Two ends of a 9 mm wide toothed belt meet in a grooved block on a robot's carriage, six teeth each, and something must keep those teeth in their grooves. The block is 37 mm long and 20.3 mm wide, with one long edge against the carriage plate. From its middle, M2.5 threads lie 12 mm each way along the belt and 7 mm each way across. A bearing block stands 5.6 mm beyond the belt's back, so part and screw heads have to stay within that. One strand can pull up to 170 N. Each robot has two such joints, which makes 600 parts a year.

A flat plate pressed on the belt's back is enough. I cut it by laser from 2 mm DC01 and zinc plate it.

Suppose the whole 170 N tried to lift one belt end. It would bend half the cap, 18.5 mm, over the 14 mm between screw rows, with the load on the belt's 9 mm in the middle: 170 × (14 / 4 − 9 / 8) = 404 N mm on 12.3 mm³, or 33 MPa, which is little for mild steel. With screw heads of 1.5 mm the stack is 3.5 mm high, well inside the 5.6 mm.

The outline follows the block at 37 mm long, but is only 19.4 mm wide, to keep it from catching on the carriage plate before it reaches the belt. A width of 20 mm isn't narrow enough: it leaves 0.15 mm at the plate, while the cap can shift 0.2 mm on its screws and so stand 0.05 mm past the block's edge. At 19.4 mm the gap is 0.45 mm, which leaves 0.25 mm at worst. The corners have a 2 mm radius. Four 2.9 mm holes clear the M2.5 screws, which pass just outside the belt's edges.

The model, in CadQuery:

```python
"""Clamp cap."""

import cadquery as cq

THICK_SHEET = 2
CLEARANCE = {2.5: 2.9, 3: 3.4, 4: 4.5, 5: 5.5, 6: 6.6}  # ISO 273, medium
BLOCK_TOP = 16
WEB_BACK = -12
FLANGE_T = 1.2
PULLEY_FACE = 10.3
HUB_L = 7.5
PULLEY_GAP = 4
WHEEL_L = PULLEY_FACE + 2 * FLANGE_T
WHEEL_Z = WEB_BACK + PULLEY_GAP + HUB_L
BELT_Z = WHEEL_Z + WHEEL_L / 2
CLAMP_L = 37
CLAMP_H = 2 * (BLOCK_TOP - BELT_Z)
CLAMP_CAP_SCREWS = [(x, y) for x in (-12, 12) for y in (-7, 7)]


cap = (
    cq.Workplane("XY")
    .rect(CLAMP_L, CLAMP_H - 0.9)  # clear of the carriage plate, however it shifts on its screws
    .extrude(THICK_SHEET)
    .edges("|Z")
    .fillet(2)
    .faces(">Z")
    .workplane(origin=(0, 0, THICK_SHEET))
    .pushPoints(CLAMP_CAP_SCREWS)
    .hole(CLEARANCE[2.5])
)

result = cap
```
